Carries the rotor of a 48 N m, 1500 rpm servo motor and drives the machine. Stations are in mm behind the mounting face.
- Driven hub: 35 h6, tip at -65; key 10 x 8 x 50 centred at -37; M8 thread in the end.
- Lip seal for a 38 mm shaft, from -2.2 to 4.8.
- Front bearing 40 x 90 x 23 from 10 to 33, held both ways; a 40 x 1.75 circlip sits ahead of it.
- Rotor iron and end rings: bore 44.94, from 56 to 250.4, pressed on from the rear.
- Rear bearing 30 x 72 x 19 from 256 to 275.
- Encoder stub: a 10.03 mm spigot, 18 long, pressed into the tail, its shoulder at 277.
- Loads: 120 N m in a jam, 1500 N across at -37, 500 N along either way.
- 3,000 a year, running at up to about 120 °C.

Every neighbour slides on from one end, so the diameters climb from both ends to a 50 mm shoulder between 33 and 56. The front bearing and the rotor seat against its two sides.

It is turned from quenched and tempered 42CrMo4. At the keyway, 120 N m gives about 15 MPa of torsion, and the side load bends the section there by about 11 MPa. That leaves ample margin for the notch effect of keyway and circlip groove.

The journals are ground to 40.01 and 30.01 mm for a light press in the bearings, and the 38 mm collar gives the lip its track. The circlip groove ends exactly at the bearing's face, 10 mm back. The 45 mm rotor seat is knurled, to bite in the 44.94 mm bores.

The M8 hole and the tail socket both open in 60-degree cones, so the shaft can be ground between centres. The socket is 10 mm for 20 mm of depth, 2 mm more than the spigot.

The model, in build123d:

```python
"""Shaft."""

from math import hypot, radians, tan
from build123d import *

LEAD_IN = 0.5
FRONT_BEARING = (40, 90, 23, 56, 76, 15)  # 6308, fixed
REAR_BEARING = (30, 72, 19, 44, 60, 12)  # 6306, floating
FRONT_BEARING_AT, REAR_BEARING_AT = 10, 256
FRONT_BEARING_TO = FRONT_BEARING_AT + FRONT_BEARING[2]
CLIP_GROOVE_D = 37.5
CLIP_GROOVE_W = 1.85
STACK_AT = 62
BALANCE_T = 6
SHAFT_D, SHAFT_OUT, SHAFT_CHAMFER = 35, 65, 1
COLLAR_D, COLLAR_FROM, JOURNAL_FROM = 38, -4.5, 5
SHOULDER_D, ROTOR_SEAT_D, REAR_SHOULDER_D = 50, 45, 38
FRONT_JOURNAL_D, REAR_JOURNAL_D = FRONT_BEARING[0] + 0.01, REAR_BEARING[0] + 0.01  # k5 as ground; the pressed-in stub swells the rear one
ROTOR_SEAT_FROM, ROTOR_SEAT_TO = STACK_AT - BALANCE_T, 251
SHAFT_TO = 277
CENTRE_D, END_THREAD, END_DRILLED = 11, 20, 25
KEY_W = 10
KEY_H = 8
KEY_L = 50
KEY_SEAT = 5
KEY_FROM_TIP = 3
KEY_AT = KEY_FROM_TIP + KEY_L / 2 - SHAFT_OUT
KEY_FLOOR, KEYWAY_W = SHAFT_D / 2 - KEY_SEAT, KEY_W - 0.04  # P9
STUB_D = 10
STUB_SOCKET = 21
UP = (Align.CENTER, Align.CENTER, Align.MIN)
DOWN = (Align.CENTER, Align.CENTER, Align.MAX)
DRILL_POINT = 140


def slope(angle):
    return tan(radians(angle))


def section(*corners, plane=Plane.XZ):
    """A closed outline through (x, y) or (x, y, radius); on the XZ plane these are radius and station of a turned piece."""
    with BuildSketch() as outline:
        Polygon(*[corner[:2] for corner in corners], align=None)
        for radius in sorted({corner[2] for corner in corners if len(corner) == 3}):
            places = [corner[:2] for corner in corners if corner[2:] == (radius,)]
            fillet([vertex for vertex in outline.vertices() if any(hypot(vertex.X - x, vertex.Y - y) < 0.001 for x, y in places)], radius)
    return plane * outline.sketch


def drilled(d, depth, point=DRILL_POINT):
    """A blind hole that runs down from z = 0 and ends in the drill's point."""
    with BuildPart() as hole:
        revolve(section((0, 0), (d / 2, 0), (d / 2, -depth), (0, -depth - d / 2 / slope(point / 2))), Axis.Z)
    return hole.part


def tapped(d, pitch, thread, depth, point=DRILL_POINT):
    """A blind tapped hole that runs down from z = 0."""
    with BuildPart() as hole:
        add(drilled(d - pitch, depth, point))
        Cylinder(d / 2, thread, align=DOWN)
    return hole.part


def facing_front(station):
    """The plane of a face that looks toward the shaft's end, for holes that run rearward."""
    return Plane(origin=(0, 0, station), x_dir=(-1, 0, 0), z_dir=(0, 0, -1))


def shaft_steps():
    """Diameter and end station of each step of the shaft, from the tip rearward."""
    return [(SHAFT_D, COLLAR_FROM), (COLLAR_D, JOURNAL_FROM), (FRONT_JOURNAL_D, FRONT_BEARING_TO), (SHOULDER_D, ROTOR_SEAT_FROM),
            (ROTOR_SEAT_D, ROTOR_SEAT_TO), (REAR_SHOULDER_D, REAR_BEARING_AT), (REAR_JOURNAL_D, SHAFT_TO)]


starts = [-SHAFT_OUT] + [to for d, to in shaft_steps()]
with BuildPart() as shaft:
    for (d, to), start in zip(shaft_steps(), starts):
        with Locations((0, 0, start)):
            Cylinder(d / 2, to - start, align=UP)
    outer_edges = [group.sort_by(SortBy.RADIUS)[-1] for group in shaft.edges().filter_by(GeomType.CIRCLE).group_by(Axis.Z)]
    chamfer(outer_edges[1:], LEAD_IN)
    chamfer(shaft.edges().sort_by(Axis.Z)[0], SHAFT_CHAMFER)
    revolve(section((CLIP_GROOVE_D / 2, FRONT_BEARING_AT), (SHOULDER_D, FRONT_BEARING_AT), (SHOULDER_D, FRONT_BEARING_AT - CLIP_GROOVE_W),
                    (CLIP_GROOVE_D / 2, FRONT_BEARING_AT - CLIP_GROOVE_W)), Axis.Z, mode=Mode.SUBTRACT)
    with BuildSketch(Plane(origin=(0, KEY_FLOOR, KEY_AT), x_dir=(0, 0, 1), z_dir=(0, 1, 0))):
        SlotOverall(KEY_L, KEYWAY_W)
    extrude(amount=KEY_H, mode=Mode.SUBTRACT)
    with Locations(facing_front(-SHAFT_OUT)):
        add(tapped(8, 1.25, END_THREAD, END_DRILLED), mode=Mode.SUBTRACT)
        Cone(0, CENTRE_D / 2, CENTRE_D / 2 / slope(30), align=DOWN, mode=Mode.SUBTRACT)
    with Locations((0, 0, SHAFT_TO)):
        add(drilled(STUB_D - 0.2, STUB_SOCKET), mode=Mode.SUBTRACT)
        Cylinder(STUB_D / 2, STUB_SOCKET - 1, align=DOWN, mode=Mode.SUBTRACT)
        Cone(0, STUB_D / 2 + LEAD_IN, (STUB_D / 2 + LEAD_IN) / slope(30), align=DOWN, mode=Mode.SUBTRACT)

result = shaft.part
```
